On a lift mast, a hose or cable is kept taut by a sprung slider. The slider needs something to run on.

Datum: underside of the steel plate from which it all hangs.
- Plate: 9 mm hole on the slide's axis, open from above.
- Slider: PTFE-lined bush for a 16 mm shaft, 25 mm long. As fitted its top is 165 mm below the plate; it travels 80 up and 50 down.
- A washer, 8.4 x 24 mm, must stop the slider at its lowest place and be removable.
- A spring around the slide, 23.6 mm inside, pushes down with up to 117 N; the line pulls up 34 mm beside the axis.
- Indoors, no lubrication.
- Three per truck, 900 a year.

The line pulls beside the axis, so the rod must take a couple of 117 N x 34 mm = 4 Nm. On 16 mm diameter that is 10 MPa, so running surface matters more than strength. Ground stainless 303 suits a dry PTFE bush: it can't rust and wear the lining, it needs no coating that would change the fit, and it cuts and taps well.

The length follows from the travel. The slider's underside is at 165 + 25 = 190 mm as fitted and 240 at its lowest, so the rod is 240 long and the washer on its end is the stop.

Both ends are tapped M8, 24 mm deep. One screw draws the flat upper end against the plate, which keeps the rod square; the other holds the washer. A saw cut alone is not true enough for that: 0.1 mm out across the 16 mm leans the rod by 0.1 / 16 x 240 = 1.5 mm at its lower end. So saw, then face, drill and tap each end in a lathe, and chamfer the lower one; the diameter is used as bought.

A sharp edge at the lower end can shave the bush's PTFE lining when the slider is pushed on. So that end has a chamfer 2 mm long at 20 degrees to the axis, which narrows it to 14.5 mm, and its edges are smoothed with emery cloth while the rod is still in the lathe. At the slider's lowest place the bush still bears on 23 of its 25 mm. The upper end keeps its full face for the plate, so the rod must be hung with the chamfer down.

The part in OpenSCAD (millimetres):

```openscad
// Guide rod.

$fn = 96;

HEAVY_T = 25;
TAKE_UP = 50;
ROD_D = 16;
SLIDER_DROP = 165;  // the spring's fitted length
ROD_LENGTH = SLIDER_DROP + HEAVY_T + TAKE_UP;
ROD_LEAD = 2;
ROD_LEAD_ANGLE = 20;  // the lower end's chamfer, in degrees to the axis, leads the slider's bush on; its edges are smoothed
M8_PITCH = 1.25;
eps = 0.01;

// Blind thread down from z = 0, drilled three pitches deeper, to the drill's point.
module tapped(d, depth, pitch, point = 118) {
    core_r = round((d - pitch) * 20) / 20 / 2;
    drill_depth = depth + 3 * pitch;
    rotate_extrude()
        polygon([
            [0, eps],
            [0, -drill_depth - core_r / tan(point / 2)],
            [core_r, -drill_depth],
            [core_r, -depth],
            [d / 2, -depth],
            [d / 2, eps]
        ]);
}

r = ROD_D / 2;
lead_depth = ROD_LEAD * tan(ROD_LEAD_ANGLE);

difference() {
    rotate_extrude()
        polygon([
            [0, -ROD_LENGTH],
            [r - lead_depth, -ROD_LENGTH],
            [r, ROD_LEAD - ROD_LENGTH],
            [r, 0],
            [0, 0]
        ]);
    tapped(8, 24, M8_PITCH);
    translate([0, 0, -ROD_LENGTH])
        mirror([0, 0, 1])
            tapped(8, 24, M8_PITCH);
}
```
